Job: the ground runner of a 38 kg drone, one on each side, 4,000 a year.

Two leg fittings hold it, centred 66 mm each side of its middle. Each is 34 mm long with a bore of 18.1 mm, and is fixed by an M3 screw straight through, square to the leg, which leans 18°. Outside the fittings a foam sleeve 150 mm long is pushed onto each end and must be carried over its full length. End plugs will be made to suit.

In the worst landing one end takes 560 N upward at the middle of its sleeve, 160 mm from the skid's middle. Wet soil, stubble and fertiliser are normal.

The fittings ask for a straight 18 mm round, so I saw it from drawn tube in 6061-T6, drill it in a jig and anodise it against fertiliser.

Each fitting ends 83 mm from the middle. Adding a 150 mm sleeve gives 233 mm, so the skid is 470 mm long and has 2 mm to spare at each end.

The worst landing bends it most at the fitting's screw, 94 mm from the load: 560 × 0.094 = 53 N·m. With a 1.5 mm wall that is about 180 MPa, even if the fitting takes none of it, against a yield of 240. The two 3.4 mm cross holes run 18° off level, near the line where bending stress is nil, so they cost the tube little strength.

The part in CadQuery (millimetres):

```python
"""Skid, along y from its middle; z points up the legs, which lean 18° on the drone, so x is 18° off level there."""

import cadquery as cq

CLEAR = {3: 3.4, 4: 4.5, 5: 5.5, 6: 6.6}  # ISO 273 clearance holes
SKID_D = 18
SKID_L = 470
SKID_WALL = 1.5
LEG_Y = 66

skid = (
    cq.Workplane("XZ", origin=(0, SKID_L / 2, 0))
    .circle(SKID_D / 2)
    .circle(SKID_D / 2 - SKID_WALL)
    .extrude(SKID_L)
)
bores = (
    cq.Workplane("YZ", origin=(-SKID_D, 0, 0))
    .pushPoints([(y, 0) for y in (-LEG_Y, LEG_Y)])
    .circle(CLEAR[3] / 2)
    .extrude(2 * SKID_D)
)

result = skid.cut(bores)
```
